Two of these contacts pass 4.5 A at 21 V from a dock to a robotic mower. Each is fixed in a sprung plastic carrier whose front wall is 2.5 mm thick and has a 4.3 mm hole. Taking that wall's front face as zero, the mower's nickel-plated contact plate stands 9.8 mm ahead of it. The plate is 18 mm wide, and the mower may arrive several millimetres off centre and slide across the contact. The spring presses with about 5 N. A supply lead has to be joined behind the wall. Rain reaches the contact; 40,000 are needed a year.

The pin needs a broad, smooth nose and a shank that can be clamped through the wall. I make the head 7 mm thick and 9.8 mm long. A 2 mm radius round its end lets the plate slide over it without catching and leaves a 3 mm flat in the middle.

The shank is M4 and 10 mm long. The wall takes 2.5 mm and a nut 3.2 mm, which leaves 4.3 mm for the lead. The thread's core has nearly 8 mm², so 4.5 A is only about 0.6 A/mm².

Brass C260 conducts well and forms cold. At 40,000 a year heading makes sense: the shank is extruded and the nose upset in one die, then the thread is rolled, with hardly any waste. Nickel plating, 6 µm thick, protects the brass from rain and matches the plate's surface.

CAD program (build123d, mm):

```python
"""Charging pin."""

import math
from build123d import *

CONTACT_X = -188.2
CARRIER_X = -198
PIN_D = 7
PIN_NOSE = 2
PIN_THREAD = 4
PIN_TAIL = 10


def rounded(points, plane=Plane.XY):
    """A closed outline through (u, v) or (u, v, corner radius)."""
    corners, path = [Vector(p[0], p[1]) for p in points], []
    for k, point in enumerate(points):
        here, radius = corners[k], point[2] if len(point) > 2 else 0
        a, b = (corners[k - 1] - here).normalized(), (corners[(k + 1) % len(points)] - here).normalized()
        half = math.radians(a.get_angle(b)) / 2
        reach = radius / math.tan(half)
        path.append([here + a * reach, here + (a + b).normalized() * radius * (1 / math.sin(half) - 1), here + b * reach] if radius else [here])
    edges = []
    for corner, following in zip(path, [*path[1:], path[0]]):
        if len(corner) == 3:
            edges.append(Edge.make_three_point_arc(*map(plane.from_local_coords, corner)))
        if (corner[-1] - following[0]).length > 1e-6:
            edges.append(Edge.make_line(plane.from_local_coords(corner[-1]), plane.from_local_coords(following[0])))
    return Wire(edges)


PIN_REACH = CONTACT_X - CARRIER_X

with BuildPart() as pin:
    with BuildSketch(Plane.XZ):
        add(Face(rounded([(0, PIN_REACH), (PIN_D / 2, PIN_REACH, PIN_NOSE), (PIN_D / 2, 0), (PIN_THREAD / 2, 0), (PIN_THREAD / 2, 0.5 - PIN_TAIL),
                          (PIN_THREAD / 2 - 0.5, -PIN_TAIL), (0, -PIN_TAIL)])))
    revolve(axis=Axis.Z)

result = pin.part
```
